A robot's cables climb a bent tube behind the shoulder and leave upward, exactly on the shoulder axis, into a swivelling conduit. This part joins tube and swivel.

Requirements, from the shoulder axis, x to the rear:
- The tube is mild steel, 28 mm outside, with a 1.5 mm wall. It leans forward at 45° and is cut level; its centre line meets the cut at x = -4.4 mm.
- The swivel has an M25 x 1.5 stud, 14 mm long, and a turning collar 36 mm across. Its plastic stud should line the whole passage, so that a 20 mm harness touches no steel thread.
- An M4 screw stands in the top face at x = 30 mm.
- The load is the pull of a light plastic conduit as the arm swings.
- Yearly need: 1,500.

The head has to close a slanted tube and hold a thread upright, so it is a milled block of S235, which welds to the mild steel tube.

Its thickness equals the stud's length, 14 mm. The stud's rounded mouth then ends level with the underside, and the harness never rubs on the thread.

Cut at 45°, the tube's end is an oval 28 mm wide and 39.6 mm long, from x = -24.2 to 15.4 mm. The block is 34 mm wide and starts at x = -27 mm, which leaves a ledge of about 3 mm for the weld at the front and on both sides. The M25 hole sits on the shoulder axis, not on the tube's centre, and still opens almost wholly into the tube's bore.

At the rear the block runs on to x = 36 mm to take the M4 thread, where the screw's head clears the turning collar. The upright corners have a 3 mm radius.

CAD program (build123d, mm):

```python
"""Riser head."""

from functools import cache
from build123d import *

HEAD_FRONT, HEAD_REAR, HEAD_W, HEAD_T, HEAD_SCREW_X = -27, 36, 34, 14, 30
SWIVEL_THREAD = 25
UNDER_FACE = (Align.CENTER, Align.CENTER, Align.MAX)


def at(points, z):
    return Locations(*[(x, y, z) for x, y in points])


def drilled(d, depth):
    Cylinder(d / 2, depth, align=UNDER_FACE, mode=Mode.SUBTRACT)


@cache
def make_riser_head():
    """Closes the tube's mitre and takes the conduit's swivel on the shoulder axis."""
    with BuildPart() as head:
        with BuildSketch():
            with Locations((HEAD_FRONT, 0)):
                RectangleRounded(HEAD_REAR - HEAD_FRONT, HEAD_W, 3, align=(Align.MIN, Align.CENTER))
        extrude(amount=HEAD_T)
        with at([(0, 0)], HEAD_T):
            drilled(SWIVEL_THREAD, HEAD_T)
        with at([(HEAD_SCREW_X, 0)], HEAD_T):
            drilled(4, HEAD_T)
    return head.part


result = make_riser_head()
```
